An arm made of two side plates, 64 mm apart inside, must keep the bearing bores of both plates in line while up to 60 N pulls sideways at its far end. This cross member sits between their back edges; measured along the arm from its middle, each plate has 3.4 mm holes at -26, 0 and 26 mm and a reamed 3 mm hole, 4 mm deep, at 13 mm, all 3 mm in from the edge. A 6 mm air tube runs along its inner side, 24 mm left of the arm's centre line, and has to be tied there. Each arm needs two, so 400 a year.

Screws in clearance holes can't align two plates, so each end gets a 3 mm dowel hole at 13 mm, reamed 0.02 mm small to keep its dowel. Three M3 threads beside it pull the plate on. The milled width of 64 mm sets the spacing.

I mill it from 6 mm 6061. The plates' holes lie 3 mm in from the edge, so they meet the middle of this thickness and the tie ends flush with their backs.

The tie is 62 mm long, which leaves 5 mm beyond the outer threads' centres. A window of 40 x 40 mm saves weight and leaves a 12 mm rim on the threaded sides. The tapping drills go 9.5 mm deep, so they don't break into the window.

For the tube, one 3.4 mm hole is drilled through the left rim. A cable tie passes through it and back through the window, holding the tube against the rim.

CAD program (build123d, mm):

```python
"""Upper tie."""

from build123d import *

PITCH = {3: 0.5, 4: 0.7, 5: 0.8, 6: 1.0}
THREAD_DEPTH = {3: 8, 4: 10, 5: 13, 6: 16}
RUN_OUT = 3  # pitches of tap drill under a blind thread
DOWEL_D = 4
DOWEL_DEPTH = 9
DOWEL_TIGHT = 0.02  # the hole that keeps a dowel or stop pin is reamed so much under it
TIE_T = 1
STRAP_SPAN = 8
STRAP_HOLE = 3.4
PLATE_T = 6
UPPER_IN = 32
TIE_PITCH = 26
TIE_L = 62
TIE_WINDOW = 40
TIE_RIM = 12
TIE_DOWEL, TIE_DOWEL_AT, TIE_DOWEL_DEPTHS = (3, 10), 13, (8, 4)  # depths in the tie and in the side plate
TIE_DOWEL_SEAT = TIE_DOWEL[0] - DOWEL_TIGHT
TUBE_LANE = UPPER_IN - TIE_RIM + STRAP_SPAN / 2  # the air tube runs under the upper ties' left rims
TIE_STRAP_HOLE = (-TIE_DOWEL_AT, TUBE_LANE + (STRAP_SPAN + TIE_T) / 2)
WINDOW_R = 4


def facing(point, way):
    """A place whose z axis points out of the work."""
    return Location(Plane(origin=point, z_dir=way))


def tapped(size):
    Hole(size / 2, THREAD_DEPTH[size])
    Hole((size - PITCH[size]) / 2, THREAD_DEPTH[size] + RUN_OUT * PITCH[size])


def dowelled(diameter=DOWEL_D, depth=DOWEL_DEPTH):
    """A blind reamed hole with the drill's point."""
    Hole(diameter / 2, depth)
    with Locations((0, 0, -depth)):
        Cone(0, diameter / 2, 0.3 * diameter, align=DOWN, mode=Mode.SUBTRACT)


DOWN = (Align.CENTER, Align.CENTER, Align.MAX)


def in_edge(holes, thickness):
    """Places in the middle of a plate's edge, from (point, outward way) pairs."""
    return [facing((*point, thickness / 2), (*way, 0)) for point, way in holes]


def along_sides(pitch, half_width):
    return [((k * pitch, side * half_width), (0, side)) for side in (-1, 1) for k in (-1, 0, 1)]


def tie_dowel_holes(half_width):
    return [((TIE_DOWEL_AT, side * half_width), (0, side)) for side in (-1, 1)]


half_width = UPPER_IN
strapped = True

with BuildPart() as tie:
    with BuildSketch():
        Rectangle(TIE_L, 2 * half_width)
        RectangleRounded(TIE_WINDOW, 2 * (half_width - TIE_RIM), WINDOW_R, mode=Mode.SUBTRACT)
        if strapped:
            with Locations(TIE_STRAP_HOLE):
                Circle(STRAP_HOLE / 2, mode=Mode.SUBTRACT)
    extrude(amount=PLATE_T)
    with Locations(*in_edge(along_sides(TIE_PITCH, half_width), PLATE_T)):
        tapped(3)
    with Locations(*in_edge(tie_dowel_holes(half_width), PLATE_T)):
        dowelled(TIE_DOWEL_SEAT, TIE_DOWEL_DEPTHS[0])

result = tie.part
```
